- Purpose: ties a carriage's table to two guide blocks on the side of the beam, so that the carriage can't roll.
- Datum: the table's edge face, at mid-length and level with the table's top.
- Table edge: 20 mm thick, 220 mm long. 10 mm down it has four M8 threads, at 27.5 and 82.5 mm each way, and two 6 mm pins standing out 10 mm, at 98 mm each way.
- Guide blocks: mounting faces in the same plane as the table's edge, centred 162.5 mm down and 60 mm each way. Each is 44 mm high, with M5 threads 6 mm deep at 32 mm vertically by 36 mm along.
- The beam's underside is 230 mm down; the plate must stay above it.
- Load: up to 750 N across the beam at the two blocks together, in an emergency stop. Give there at most 0.1 mm.
- The opposite side plate has pins at 110 mm spacing. The two must not be interchangeable.
- It comes off whenever the carriage is serviced.
- Quantity: 200 a year.

Stiffness sets the thickness. The blocks pull 142.5 mm below the table's underside. On a plate 220 mm wide and 20 mm thick, 750 N x 142.5³/(3 x 70,000 x 146,700) gives 0.07 mm. At 15 mm it would give 0.17 mm and miss the limit.

It is milled from 6061-T6 and black anodised. Table joint and blocks share one plane, so the inner face is a single flat cut, held within 0.02 mm at the block seats, with no step to match. The plate reaches 190 mm down, 5.5 mm past the blocks' lower edge. Its lower corners are cut 15 mm.

All screws enter from outside, with heads sunk and 11 mm of plate left under them. M5 x 16 screws then enter the blocks by 5 mm. One pin fits a round hole and the other an 8 mm long slot, so the plate goes back to the same place after service. The 196 mm pin spacing keeps it off the wrong side.

CAD program (CadQuery, mm):

```python
"""Far plate."""

import math
import cadquery as cq

CLEARANCE = {4: 4.5, 5: 5.5, 6: 6.6, 8: 9.0}
COUNTERBORE = {5: 10, 6: 11, 8: 14}
DRILL_POINT = 140
LEAD_IN = 0.5
BEAM_HEIGHT = 180
GRID = 45
SIDE_RAIL_Z = 1.5 * GRID
BLOCK_HEIGHT = 30
BLOCK_HOLES_ACROSS, BLOCK_HOLES_ALONG, BLOCK_SPACING = 32, 36, 120
BLOCK_THREAD = 5
CARRIAGE_LENGTH = 220
TOP_THICK = 20
FAR_THICK = 20
FAR_HEIGHT, FAR_CORNER = 190, 15
JOINT_SCREWS, JOINT_PITCH, JOINT_THREAD = 4, 55, 8
SCREW_GRIP = 11  # plate left under each sunk head
DOWEL_HOLE_DEPTH = 12
DOWEL_DRILL = 5.8
DOWEL_DRILL_DEPTH = 13
DOWEL_SLIP = 6.02
FAR_DOWEL_SPACING = 196
DOWEL_SLOT_LENGTH, DOWEL_SLOT_WIDTH = 8, 6.03
LOAD_Z = BEAM_HEIGHT + BLOCK_HEIGHT + TOP_THICK


def row(count, pitch):
    """Evenly spaced stations, centred on 0."""
    return [(k - (count - 1) / 2) * pitch for k in range(count)]


def both_sides(half):
    """An outline that is symmetric about the vertical axis, counter-clockwise from its right half."""
    return [*half, *[(-u, v) for u, v in reversed(half)]]


BLOCK_HOLES = [(u, v + b) for b in row(2, BLOCK_SPACING) for v in row(2, BLOCK_HOLES_ALONG) for u in row(2, BLOCK_HOLES_ACROSS)]
FAR_BLOCK_HOLES = [(v, SIDE_RAIL_Z - LOAD_Z + u) for u, v in BLOCK_HOLES]
JOINT_HOLES = [(u, -TOP_THICK / 2) for u in row(JOINT_SCREWS, JOINT_PITCH)]
FAR_DOWELS = [(u, -TOP_THICK / 2) for u in row(2, FAR_DOWEL_SPACING)]


def point_length(diameter):
    return diameter / 2 / math.tan(math.radians(DRILL_POINT / 2))


def blind_hole(diameter, depth, drill, drill_depth, lead_in=0):
    """A tapped or reamed hole down -z, with the drilled hole and its point below."""
    mouth = [(diameter / 2 + lead_in, 0), (diameter / 2, -lead_in)] if lead_in else [(diameter / 2, 0)]
    return (
        cq.Workplane("XZ")
        .polyline([(0, 0), *mouth, (diameter / 2, -depth), (drill / 2, -depth), (drill / 2, -drill_depth), (0, -drill_depth - point_length(drill))])
        .close()
        .revolve(360, (0, 0, 0), (0, 1, 0))
    )


def side_plate_outline(height, corner):
    """From the middle of the top edge down, with both lower corners cut away."""
    half = CARRIAGE_LENGTH / 2
    return both_sides([(half - corner, -height), (half, corner - height), (half, 0)])


def side_plate(height, corner, thick, dowels):
    """What both side plates share; z = 0 is the inner face. One dowel locates in a hole, the other levels the plate in a slot."""
    reamed = blind_hole(DOWEL_SLIP, DOWEL_HOLE_DEPTH, DOWEL_DRILL, DOWEL_DRILL_DEPTH, LEAD_IN)
    u, v = dowels[1]
    reach = DOWEL_SLOT_LENGTH / 2
    slot_mouth = cq.selectors.BoxSelector((u - reach, v - reach, -0.1), (u + reach, v + reach, 0.1))
    return (
        cq.Workplane("XY")
        .polyline(side_plate_outline(height, corner))
        .close()
        .extrude(thick)
        .copyWorkplane(cq.Workplane("XY", origin=(0, 0, thick)))
        .pushPoints(JOINT_HOLES)
        .cboreHole(CLEARANCE[JOINT_THREAD], COUNTERBORE[JOINT_THREAD], thick - SCREW_GRIP)
        .cut(reamed.rotate((0, 0, 0), (1, 0, 0), 180).translate((*dowels[0], 0)))
        .copyWorkplane(cq.Workplane("XY"))
        .pushPoints([dowels[1]])
        .slot2D(DOWEL_SLOT_LENGTH, DOWEL_SLOT_WIDTH)
        .cutBlind(DOWEL_HOLE_DEPTH)
        .edges(slot_mouth)
        .chamfer(LEAD_IN)
    )


blank = side_plate(FAR_HEIGHT, FAR_CORNER, FAR_THICK, FAR_DOWELS)
result = (
    blank.copyWorkplane(cq.Workplane("XY", origin=(0, 0, FAR_THICK)))
    .pushPoints(FAR_BLOCK_HOLES)  # pattern of two HGH20CA blocks
    .cboreHole(CLEARANCE[BLOCK_THREAD], COUNTERBORE[BLOCK_THREAD], FAR_THICK - SCREW_GRIP)
)
```
